A robot's milling spindle has a plain round body, 150 mm in diameter, which lies in two half-round saddles. This part closes over the body and clamps it. There are two per machine, 120 a year.

With the spindle's axis as zero, the saddle below is 196 mm wide and 40 mm long, and its top face lies 1 mm below the axis. It has an M10 thread at 87 mm on either side. A sheet-metal cover goes over everything; inside, it is 204 mm wide and its top is 102 mm above the axis, with bevelled corners.

The cutter can lift the front end with 2.4 kN, and the spindle's torque peaks at 32 N m. The spindle must not slip or turn. It comes out for repair from above.

To clamp, the cap must never touch the saddle. Its lower face lies 1 mm above the axis, which leaves a 2 mm gap that the two M10 screws pull against. Each gives some 25 kN, far more than the 2.4 kN that tries to lift the spindle, and the grip round the body holds the torque.

The cap is milled from a 6061 block, 40 mm long like its seat, with a 150 mm half bore. Above the spindle 17 mm of metal remains. The outside slopes from there to the shoulders, because a square block would only add weight at the end of the arm and crowd the cover's bevels.

The screws' heads sit in deep counterbores, with 32 mm from head to saddle. Long screws stretch more and so keep their pull, and the heads stay well inside the cover.

The part in build123d (millimetres):

```python
"""Saddle cap. The spindle's axis is Z, and up is +Y."""

from dataclasses import dataclass, replace
from build123d import *

X = Vector(1, 0, 0)
Y = Vector(0, 1, 0)
HERE = Location()
CUT = Mode.SUBTRACT
PITCH = {3: 0.5, 4: 0.7, 5: 0.8, 6: 1, 8: 1.25, 10: 1.5, 12: 1.75, 16: 2, 18: 1.5, 20: 2.5, 24: 3, 27: 2, 64: 2}
CLEARANCE = {3: 3.4, 4: 4.5, 5: 5.5, 6: 6.6, 8: 9, 10: 11, 12: 13.5, 16: 17.5, 20: 22, 24: 26}
COUNTERBORE = {5: 10, 6: 11, 8: 15, 10: 18, 12: 20, 16: 26}
WASHERS = {6: (6.4, 12, 1.6), 12: (13, 19.5, 2), 16: (17, 35, 5)}  # ISO 7089, a DIN 25201 wedge-lock pair, and DIN 6340 hardened


def seat(origin, normal, x=None):
    """A frame on a face: z along its normal."""
    return Location(Plane(origin, x or (Y if abs(normal.X) > 0.9 else X), normal))


@dataclass(frozen=True)
class Bolts:
    """Like screws on one joint face; z of 'at' points to the heads, which bear 'grip' above it, in counterbores 'sunk' deep; 'fine' is a pitch that isn't the usual one."""
    at: Location
    spots: tuple
    d: int
    length: float
    grip: float = 0
    head: str = "Cap screw"
    sunk: float = 0
    washer: bool = False
    fine: float = 0

    def on(self, frame):
        return replace(self, at=frame * self.at)

    def within(self, frame):
        return self.on(frame.inverse())

    def places(self, height=0.0):
        return [self.at * Pos(x, y, height) for x, y in self.spots]

    @property
    def counterbore(self):
        return WASHERS[self.d][1] + 0.5 if self.washer else COUNTERBORE[self.d]

    @property
    def pitch(self):
        return self.fine or PITCH[self.d]

    @property
    def tap_depth(self):
        return self.length - self.grip + 2 * self.pitch

    @property
    def drill_depth(self):
        return self.tap_depth + 2 * self.pitch


SPINDLE_D = 150
SADDLE = (196, 40)
SADDLE_SPLIT = 1
CAP_BOLTS = Bolts(seat((0, -SADDLE_SPLIT, 0), Y), ((-87, 0), (87, 0)), 10, 50, 32, sunk=35)


def slab(sketch, z0, z1, at=HERE, mode=Mode.ADD):
    extrude(at * Pos(0, 0, z0) * sketch, z1 - z0, dir=Plane(at).z_dir, mode=mode)


def polygon(points):
    turn = sum(a[0] * b[1] - a[1] * b[0] for a, b in zip(points, [*points[1:], points[0]]))
    return Face(Wire.make_polygon(points if turn > 0 else points[::-1]))


def outline(points, radius=0.0):
    with BuildSketch(mode=Mode.PRIVATE) as plan:
        add(polygon(points))
        if radius:
            fillet(plan.vertices(), radius)
    return plan.sketch


def revolved(profile):
    return Solid.revolve(Plane.XZ * polygon(profile), 360, Axis.Z)


def to_axis(profile):
    return [(0, profile[0][1]), *profile, (0, profile[-1][1])]


def cleared(bolts):
    radius = CLEARANCE[bolts.d] / 2
    sink = [(bolts.counterbore / 2, bolts.grip + z) for z in (0, bolts.sunk)] if bolts.sunk else []
    hole = revolved(to_axis([(radius, 0), (radius, bolts.grip), *sink]))
    add([at * hole for at in bolts.places()], mode=CUT)


def saddle_cap_plan():
    half, top = SADDLE[0] / 2, SPINDLE_D / 2 + 17
    with BuildSketch(mode=Mode.PRIVATE) as plan:
        add(outline([(-half, SADDLE_SPLIT), (half, SADDLE_SPLIT), (half, 42), (half - 50, top), (50 - half, top), (-half, 42)]))
        Circle(SPINDLE_D / 2, mode=CUT)
    return plan.sketch


with BuildPart() as cap:
    slab(saddle_cap_plan(), -SADDLE[1] / 2, SADDLE[1] / 2)
    cleared(CAP_BOLTS)

result = cap.part
```
